The opening stroke of a gripper ends against an adjustable screw. This part holds that screw in front of the housing.

Taking the piston's axis as datum:
- The housing ends in two cheeks, each 14 mm thick, 22 mm apart and flush at the front. Each has an M6 thread, at ±18 mm.
- The stop screw is 3/8-16 UNC and lies on the axis. A lock nut tightens against the front.
- The crosshead strikes the screw with 0.6 kN plus impact, up to 10 million times.
- The jaws close to 24 mm on either side, and the housing is 50 mm high.
- Fitters must reach an adjusting screw behind it, also on the axis, with a 3 mm key and without taking this part off.

600 are needed a year.

The load is a blow in the middle of a short beam, so a plain rectangular bar does the job. It is 48 mm long, 25 mm wide and 12.5 mm thick, which stays inside the housing's height and well clear of the jaws.

The thickness gives the stop screw nearly eight turns of thread. Bending is slight: 600 N over the 36 mm between the M6 screws gives 5.4 N m, and the section beside the thread sees about 13 MPa. That leaves ample room for impact.

Steel C45 takes the thread's wear from repeated setting and lets the lock nut be tightened hard. The bar is milled from flat stock in two set-ups, with two 6.6 mm holes and one thread, then blackened. With the stop screw out, a 3 mm key passes through its thread to the adjusting screw.

CAD program (CadQuery, mm):

```python
"""Stop bar."""

import cadquery as cq

CLEAR = {2.5: 2.9, 6: 6.6}
EDGE = 0.3  # broken edges
BAR_PITCH = 36
BAR_W, BAR_T, BAR_L = 25, 12.5, 48
STOP_D = 9.525

bar = (
    cq.Workplane("XY")
    .box(BAR_W, BAR_L, BAR_T, centered=(True, True, False))
    .edges("#Z")
    .chamfer(EDGE)
)
bar = (
    bar.faces(">Z")
    .workplane(origin=(0, 0, BAR_T))
    .pushPoints([(0, side * BAR_PITCH / 2) for side in (-1, 1)])
    .hole(CLEAR[6])
    .faces(">Z")
    .workplane(origin=(0, 0, BAR_T))
    .hole(STOP_D)
    .edges("%CIRCLE")
    .chamfer(0.2)
)

result = bar
```
